This is the rear half of a heavy robot's forearm, between the elbow housing and a bolted-on extension 718 mm ahead. The housing has a 270.2 mm pilot bore and sixteen M12 threads on a 338 mm circle; the extension has a 210 mm spigot and twelve M12 screws on a 284 mm circle. On each circle, level with the axis on the left, a 10 mm dowel sets the joint's angle. A 60 mm drive tube turns along the axis and needs support in a 60 × 95 × 18 mm ball bearing that begins 653 mm from the rear face. On the outside, a hose rail stands on two M12 screws, 310 and 570 mm from the rear face and 15° left of the top, and an air regulator on a third, at 120 mm and 65° left of the top. The rail's feet rest 156 and 145 mm from the tube's axis. The front joint bends with 10 kN m at rest, about 16 in hard moves. 300 a year.

Every kilogram here is lifted by the elbow's drive, so the part is a thin, wide tube in aluminium A356 rather than iron, which would weigh 2.7 times as much. At 300 a year it is sand-cast lying down, round a single core that leaves through both ends.

The tube tapers forward from 157 to about 135 mm radius, with a wall of some 12 mm. At its narrowest, just behind the bearing wall, about 11 kN m at rest gives 18 MPa, so it is stiff as well as strong.

A cross wall near the front carries the bearing in a 25 mm pocket with a circlip. Its hole also joins the two parts of the core.

The rear flange is 26 mm thick, with a 269.96 mm spigot. Hardened washers spread each bolt's 55 kN over 309 mm², or 180 MPa. The front ring is tapped 30 mm deep. Three outside bosses take the M12 screws. The regulator's points only 25° above the parting: with the 29° flank of the other two, its underside would lean back 4° and hook into the sand by about 1.5 mm. So its flank slopes 23.4°, which leaves 1.6° of draft, and its flat is 36 mm across, for the regulator's 34 mm foot.

CAD program (CadQuery, mm):

```python
"""Forearm root. x runs forward from the elbow's axis, y to the left and z up: the rear face is at x = 170, and the tube's axis at z = 250."""

import math
import cadquery as cq

FOREARM_Z = 250
LEAD_IN = 1
SLIP = 0.04
PITCH = {12: 1.75}
CLEAR = {12: 13.5}
WASHER_D = 24
BEARING_SEAT, BEARING_W = 95 - 0.015, 18  # 6012, pressed in
CLIP_GROOVE, CLIP_T = 98.5, 3
CLIP_PLAY = 0.15
SPIGOT_H = 6
NOSE_X = 170
JOINT_X = 888
MID_WALL_X = JOINT_X - 40
WALL_POCKET = 25
ROOT_BOLT_R, ROOT_PILOT, JOINT_BOLT_R, JOINT_PILOT, FOREARM_FLANGE = 169, 270, 142, 210, 26
SPIGOT_R = (ROOT_PILOT - SLIP) / 2
PILOT_R = (JOINT_PILOT + 0.2) / 2  # with play beyond the mill's scatter
SEAT_R = BEARING_SEAT / 2

# half sections (r, x) or (r, x, radius)
ROOT_SKIN = [
    (0, NOSE_X - SPIGOT_H), (SPIGOT_R - LEAD_IN, NOSE_X - SPIGOT_H), (SPIGOT_R, NOSE_X - SPIGOT_H + LEAD_IN), (SPIGOT_R, NOSE_X),
    (182, NOSE_X), (182, NOSE_X + 28), (157, NOSE_X + 40, 10), (152, 520, 900), (134, JOINT_X - 52, 16), (156, JOINT_X - 32, 4),
    (156, JOINT_X), (0, JOINT_X)]
ROOT_ROOM = [
    (0, NOSE_X - 20), (124, NOSE_X - 20), (124, NOSE_X + 30), (144, NOSE_X + 70, 30), (140, 520, 900), (123, JOINT_X - 76, 10),
    (42, JOINT_X - 72), (42, JOINT_X - 36), (101, JOINT_X - 33), (101, JOINT_X - SPIGOT_H - 2),
    (PILOT_R, JOINT_X - SPIGOT_H - 2), (PILOT_R, JOINT_X - LEAD_IN), (PILOT_R + LEAD_IN, JOINT_X), (0, JOINT_X)]

GROOVE_X = MID_WALL_X - WALL_POCKET + BEARING_W
BEARING_ROOM = [
    (0, MID_WALL_X - WALL_POCKET), (SEAT_R, MID_WALL_X - WALL_POCKET),
    (SEAT_R, GROOVE_X), (CLIP_GROOVE / 2, GROOVE_X), (CLIP_GROOVE / 2, GROOVE_X + CLIP_T + CLIP_PLAY), (SEAT_R, GROOVE_X + CLIP_T + CLIP_PLAY),
    (SEAT_R, MID_WALL_X - LEAD_IN), (SEAT_R + LEAD_IN, MID_WALL_X), (65, MID_WALL_X), (65, MID_WALL_X + 8), (0, MID_WALL_X + 8)]

BACK_FACE_X, BACK_FACE_R = NOSE_X + FOREARM_FLANGE, (2 * ROOT_BOLT_R - WASHER_D - 1) / 2
BACK_FACE = [(BACK_FACE_R, BACK_FACE_X), (186, BACK_FACE_X), (186, BACK_FACE_X + 16), (BACK_FACE_R, BACK_FACE_X + 16)]

REGULATOR_SEAT = (290, 161, 25)
REGULATOR_BOSS = (58, 18, 17.3)  # flatter than the rail's bosses, as it points only 25 degrees above the parting and needs its draft below
RAIL_SEATS = [(480, 156, 90 - 15), (740, 145, 75)]
RAIL_BOSS = (74, 20, 30)


def spun(corners):
    """The half section (r, x) revolved about the forearm's axis, with its corners (r, x, radius) rounded."""
    points = [cq.Vector(c[1], c[0]) for c in corners]
    section = cq.Workplane("XY", origin=(0, 0, FOREARM_Z)).moveTo(points[0].x, points[0].y)
    for k in range(1, len(corners)):
        p = points[k]
        if len(corners[k]) == 2:
            section = section.lineTo(p.x, p.y)
            continue
        r = corners[k][2]
        a, b = (points[k - 1] - p).normalized(), (points[k + 1] - p).normalized()
        half = a.getAngle(b) / 2
        start, end = p + a * (r / math.tan(half)), p + b * (r / math.tan(half))
        middle = p + (a + b).normalized() * (r / math.sin(half) - r)
        section = section.lineTo(start.x, start.y).threePointArc((middle.x, middle.y), (end.x, end.y))
    return section.close().revolve(360, (0, 0, 0), (1, 0, 0))


def along(x, way=1):
    """A plane across the forearm's axis."""
    return cq.Workplane(cq.Plane((x, 0, FOREARM_Z), (0, 1, 0), (way, 0, 0)))


def stud_seat(x, r, angle):
    y, z = math.cos(math.radians(angle)), math.sin(math.radians(angle))
    return cq.Plane((x, r * y, FOREARM_Z + r * z), (1, 0, 0), (0, y, z))


def stud_boss(seat, r_foot, r_top, height):
    plane = stud_seat(*seat)
    return cq.Workplane(obj=cq.Solid.makeCone(r_foot, r_top, height, plane.toWorldCoords((0, 0, -height)), plane.zDir))


def circle_of(r, count):
    angles = [math.radians((180 + 360 * k) / count) for k in range(count)]
    return [(r * math.cos(a), r * math.sin(a)) for a in angles]


def blind_holes(workplane, points, d, depth, drill, drilled):
    """Holes of size d that are first drilled deeper, to a point."""
    r, core = d / 2, drill / 2
    hole = (
        cq.Workplane("XZ")
        .polyline([(0, 0), (r, 0), (r, -depth), (core, -depth), (core, -drilled), (0, -drilled - core * math.tan(math.radians(31)))])
        .close()
        .revolve(360, (0, 0, 0), (0, 1, 0))
        .val()
    )
    return workplane.pushPoints(points).eachpoint(lambda loc: hole.moved(loc), True)


ROOT_BOLTS = circle_of(ROOT_BOLT_R, 16)
JOINT_BOLTS = circle_of(JOINT_BOLT_R, 12)

# the casting
root = spun(ROOT_SKIN).union(stud_boss(REGULATOR_SEAT, *REGULATOR_BOSS))
for seat in RAIL_SEATS:
    root = root.union(stud_boss(seat, *RAIL_BOSS))
root = root.cut(spun(ROOT_ROOM))

# the flange's back face and the bearing's seat
root = root.cut(spun(BACK_FACE)).cut(spun(BEARING_ROOM))

# bolts and dowels
root = root.cut(along(NOSE_X).pushPoints(ROOT_BOLTS).circle(CLEAR[12] / 2).extrude(FOREARM_FLANGE + 1))
root = root.cut(blind_holes(along(NOSE_X, -1), [(ROOT_BOLT_R, 0)], 10, 14, 9.7, 16))
root = root.cut(blind_holes(along(JOINT_X), JOINT_BOLTS, 12, 30, 12 - PITCH[12], 30 + 3 * PITCH[12]))
root = root.cut(blind_holes(along(JOINT_X), [(JOINT_BOLT_R, 0)], 10, 12, 9.7, 14))

# studs
for seat in (REGULATOR_SEAT, *RAIL_SEATS):
    root = root.cut(cq.Workplane(stud_seat(*seat)).circle(12 / 2).extrude(-22))

result = root
```
